This shaft turns the friction wheel that drives a feed wagon along its rail, at 48 rpm with up to 43 N·m. Measured from the wheel's mid-plane, two 20 mm bore ball bearings with set screws sit 60.5 mm to either side. The wheel's hub has a 20 mm bore with a 6 mm keyway and reaches from 32 mm on the free side to 20 mm on the gearbox side. The gearbox's hollow shaft, with an 18 mm bore and a 6 mm keyway, runs from 96 to 174 mm. The wheel presses on the shaft with up to 1.8 kN. One is needed per wagon, 30 a year, for damp barns.

Bending between the bearings governs: 1800 N × 121 mm/4 = 54 N·m. At the wheel's keyseat a 20 mm shaft has about 640 mm³, so the stress is 85 MPa, or 100 MPa with torsion. C45 carries that.

The shaft is turned with only two diameters. The 19.97 mm length carries both bearings and the hub. It slides into the hub first, with the wheel's key in place. The bearings then slide on, one from each end, before the gearbox's key is fitted, because a key stands too proud to pass their bores. The 19.97 mm length ends in a 1 mm shoulder against the gearbox's hollow shaft, where 17.97 mm begins. That end is 77 mm long in a 78 mm hollow shaft, so a washer and an M6 screw in the tapped end pull the gearbox against the shoulder.

Both keyseats, 32 and 45 mm long, are 6 mm wide and 3.5 mm deep on the same side, so one cutter mills them in one clamping. The shaft is zinc plated with its fits masked.

The model, in build123d:

```python
"""Drive shaft, along Z from its free end at z = 0; the wheel's mid-plane lies at z = 82, the gearbox beyond it."""

from collections import namedtuple
from math import radians, tan
from build123d import *

FRAME = 3.04
PITCH = {3: 0.5, 5: 0.8, 6: 1, 8: 1.25, 10: 1.5, 12: 1.75, 16: 2}
KEYS = {14: (5, 5, 3, 2.3), 18: (6, 6, 3.5, 2.8), 20: (6, 6, 3.5, 2.8), 25: (8, 7, 4, 3.3)}  # DIN 6885: b, h, t1, t2
SLIP = 0.03  # taken off a shaft that slides into its bore
EDGE_BREAK = 0.5
ROLLER_SHAFT = 20
Gearbox = namedtuple("Gearbox", "centres foot top length width bore hub spigot circle screw input motor_d motor_l key ratio lead")
TRAVEL_GEAR = Gearbox(40, 50, 31, 100, 73, 18, 30, 60, 75, 6, 70, 84, 215, 45, 50, 1)
SPIGOT_H, KEY_START = 2.5, 6
ROCKER_Y = 45.5
ANCHOR_L = 50
TRAVEL_GEAR_Y = ROCKER_Y + ANCHOR_L + FRAME + TRAVEL_GEAR.width / 2
SHAFT_END_Y = 82
WHEEL_KEY = 32
DRIVE_SHAFT = [(ROLLER_SHAFT - SLIP, SHAFT_END_Y + TRAVEL_GEAR_Y - TRAVEL_GEAR.width / 2 - SPIGOT_H), (TRAVEL_GEAR.bore - SLIP, TRAVEL_GEAR.width + 4)]
END_THREAD = (6, 14)


def side(y):
    """Sketch plane (x, z) at y, facing -Y."""
    return Plane.XZ.offset(-y)


def level(z):
    """Sketch plane (x, y) at z, facing +Z."""
    return Plane.XY.offset(z)


def slots(plane, centres, length, width, angle=0, reach=10):
    with BuildSketch() as outline:
        with Locations(*centres):
            SlotOverall(length, width, rotation=angle)
    extrude(plane * outline.sketch, reach, both=True, mode=Mode.SUBTRACT)


def spin(outline, plane=Plane.XY, mode=Mode.ADD):
    """Revolves (radius, height) points about the plane's normal."""
    with BuildSketch(Plane.XZ) as half:
        Polygon(*outline, align=None)
    revolve(plane * half.sketch, Axis(plane.origin, plane.z_dir), mode=mode)


def overall(steps):
    return sum(length for _, length in steps)


def is_groove(steps, k):
    return 0 < k < len(steps) - 1 and steps[k][0] < min(steps[k - 1][0], steps[k + 1][0])


def contour(steps):
    """(radius, height) along a stepped shaft; outside corners are chamfered, except beside a circlip groove."""
    points, z = [], 0
    for k, (diameter, length) in enumerate(steps):
        r = diameter / 2
        free = [not 0 <= n < len(steps) or steps[n][0] < diameter and not is_groove(steps, n) for n in (k - 1, k + 1)]
        points += [(r - EDGE_BREAK, z), (r, z + EDGE_BREAK)] if free[0] else [(r, z)]
        z += length
        points += [(r, z - EDGE_BREAK), (r - EDGE_BREAK, z)] if free[1] else [(r, z)]
    return points


def shaft(steps):
    spin([(0, 0), *contour(steps), (0, overall(steps))])


def drilled_depth(size, depth):
    return depth + 3 * PITCH[size]


def tapped(plane, size, depth):
    """A blind tapped hole that goes in against the plane's normal."""
    core, deep = (size - PITCH[size]) / 2, drilled_depth(size, depth)
    spin([(0, 0), (size / 2, 0), (size / 2, -depth), (core, -depth), (core, -deep), (0, -deep - core * tan(radians(20)))], plane, Mode.SUBTRACT)


def keyseat(diameter, start, length):
    """A keyseat on the +Y side of a shaft along Z."""
    width, _, depth, _ = KEYS[diameter]
    slots(side(diameter / 2), [(0, start + length / 2)], length, width, 90, depth)


DRIVE_SHAFT_KEYS = [(ROLLER_SHAFT, SHAFT_END_Y - WHEEL_KEY / 2, WHEEL_KEY), (TRAVEL_GEAR.bore, DRIVE_SHAFT[0][1] + KEY_START, TRAVEL_GEAR.key)]
steps = DRIVE_SHAFT
seats = DRIVE_SHAFT_KEYS

with BuildPart() as part:
    shaft(steps)
    for seat in seats:
        keyseat(*seat)
    tapped(level(overall(steps)), *END_THREAD)

result = part.part
```
